A hollow shaft is wanted for the motor of a robot joint; it turns at 1,667 rpm and carries about 2 Nm. Depths run back from the reducer's input face, which is 42 mm across with a 29 mm bore and six M3 threads, 4.5 mm deep, on a 35.5 mm circle. The reducer's body ends 6 mm ahead of that face.

On the shaft sit a rotor, 51 mm bore, from -0.5 to 16.5 mm; a 50 x 65 x 7 bearing from 21 mm; a brake hub, 49 mm bore, from 30.5 to 37 mm; and an encoder ring, 49 mm bore, from 42.5 mm, gripped by an M2 set screw. Another ring, turning at a different speed, has its disc at 47.1 mm, and needs 1 mm of clearance. A slowly turning tube 17 mm across, widening to a 24 mm hub near that disc, runs through the middle. Two shafts go into each arm, 200 a year.

The rotor, bearing, brake and encoder all have to run true to each other, so every outside seat is turned in one chucking, stepping down from front to back: 50.96, 49.96 and 48.96 mm. Each part slides on from behind over smaller steps, and the 0.04 mm of play leaves room to bond rotor, bearing and brake hub. A 53 mm collar at the front gives the rotor its stop.

A recess of 42.02 mm centres the shaft on the reducer. Six M3 screws clamp it there through a 4 mm web. They go in from the rear, so the bore behind the web is opened to 46 mm: the heads reach out to 41 mm and pass with their key.

That leaves a wall of 1.5 mm at the back end. Torque hardly loads it, at 0.4 MPa, but the encoder's set screw presses on it, and 7075-T6 dents less than a softer alloy. The shaft ends at 46.1 mm, 1 mm short of the other ring.

CAD program (CadQuery, mm):

```python
"""Motor shaft 25. z = 0 is the seat of the reducer's flange; its input face lies at z = -33.5, and depths run back toward -Z."""

import cadquery as cq

CLEARANCE = 3.4  # for M3
SLIP, BOND = 0.04, 0.04  # play of a pilot and of a bonded seat, on the diameter
EDGE, STEP_EDGE = 0.4, 0.2  # chamfers of the corners and of the low bearing steps

# reducer
gear_bore, in_d, in_pcd = 29, 42, 35.5
# motor
motor_bore, bearing_d, shaft_bore = 51, 50, 46
BEARING_W, SHAFT_WEB = 7, 4

input_z = -33.5
rotor_z = -33
bearing_z = -54.5
last = -79.6

front_z = rotor_z + 2
bearing_end = bearing_z - BEARING_W - 0.5
web_z = input_z - SHAFT_WEB

# outside radii, front to back
rim_r = (motor_bore + 2) / 2
rotor_r = (motor_bore - BOND) / 2
bearing_r = (bearing_d - BOND) / 2
tail_r = (bearing_d - 1 - BOND) / 2

# inside radii, front to back
pilot_r = (in_d + SLIP / 2) / 2
web_r = gear_bore / 2
bore_r = shaft_bore / 2

# half section: down the outside, back up the inside
section = [
    (rim_r - EDGE, front_z),
    (rim_r, front_z - EDGE),
    (rim_r, rotor_z + EDGE),
    (rim_r - EDGE, rotor_z),
    (rotor_r, rotor_z),
    (rotor_r, bearing_z + STEP_EDGE),
    (rotor_r - STEP_EDGE, bearing_z),
    (bearing_r, bearing_z),
    (bearing_r, bearing_end + STEP_EDGE),
    (bearing_r - STEP_EDGE, bearing_end),
    (tail_r, bearing_end),
    (tail_r, last + EDGE),
    (tail_r - EDGE, last),
    (bore_r + EDGE, last),
    (bore_r, last + EDGE),
    (bore_r, web_z),
    (web_r + EDGE, web_z),
    (web_r, web_z + EDGE),
    (web_r, input_z - EDGE),
    (web_r + EDGE, input_z),
    (pilot_r, input_z),
    (pilot_r, front_z - EDGE),
    (pilot_r + EDGE, front_z),
]

shaft = cq.Workplane("XZ").polyline(section).close().revolve(360, (0, 0), (0, 1))

# screw holes to the reducer's input, through the web
input_holes = (
    cq.Workplane("XY", origin=(0, 0, input_z))
    .polarArray(in_pcd / 2, 0, 360, 6)
    .circle(CLEARANCE / 2)
    .extrude(-SHAFT_WEB)
)

result = shaft.cut(input_holes)
```
